Each pole of a 10 kV, 200 A switch under oil has two fixed contacts, one at either side of a turning pair of blades. The brief covers one of them; distances are from the rotor's axis.

- Closed, the two blades pinch the contact with 50 N. They are then 5 mm apart, 20 mm wide, and reach out to 52 mm.
- Open, the blades have turned 90°. An oil gap of 21 mm must remain to their hub, whose radius is 17 mm.
- A separate arc-resisting horn, 18 mm long, 7 wide and up to 5 thick, must sit flush in the contact's inner end, on the edge that the blades leave last.
- The insulating deck has a round opening of 112 mm, a 5.1 mm hole at 65 mm and an 8.5 mm hole at 84 mm. The 200 A connection, 20 mm wide, is made at the latter with an M8 bolt.
- Current density: 3.5 A/mm² at most where the full current passes.
- 3,600 a year.

The open gap sets the inner end: 17 + 21 = 38 mm from the axis. The blades reach to 52 mm, so they overlap the contact by 14 mm. The outer end lies at 94 mm, 10 mm past the terminal hole, which gives the 20 mm connection a full seat.

The bar is 5 mm thick to match the closed blades, and 20 mm wide like them. A notch of 18 × 7 mm at the inner end takes the horn, so that the arc burns there and not on the copper that carries the load. Beside the notch 13 × 5 = 65 mm² of copper remain, and 200 / 65 = 3.1 A/mm².

The holes, 5.1 and 8.5 mm, match the deck's.

Copper is chosen for conductivity. The flat profile is laser-cut, then drilled and tumbled, because a sharp edge would scrape the blades at every closing. Silver plate, 8 µm thick, keeps the resistance low at only 50 N.

CAD program (FreeCAD, mm):

```python
"""Fixed contact."""

import FreeCAD as App
import Part
from FreeCAD import Vector

CONTACT_W, CONTACT_T, CONTACT_R, RIVET_R, TERMINAL_R = 20, 5, (38, 94), 65, 84  # open, each pole has two gaps of 21
TIP_W = 7
HORN_L = 18

corner = Vector(CONTACT_R[0], -CONTACT_W / 2, 0)

contact = Part.makeBox(CONTACT_R[1] - CONTACT_R[0], CONTACT_W, CONTACT_T, corner)
contact = contact.cut(Part.makeBox(HORN_L, TIP_W, CONTACT_T, corner))  # seat of the arcing horn
contact = contact.cut(Part.makeCylinder(5.1 / 2, CONTACT_T, Vector(RIVET_R, 0, 0)))
contact = contact.cut(Part.makeCylinder(8.5 / 2, CONTACT_T, Vector(TERMINAL_R, 0, 0)))

result = contact
Part.show(result)
```
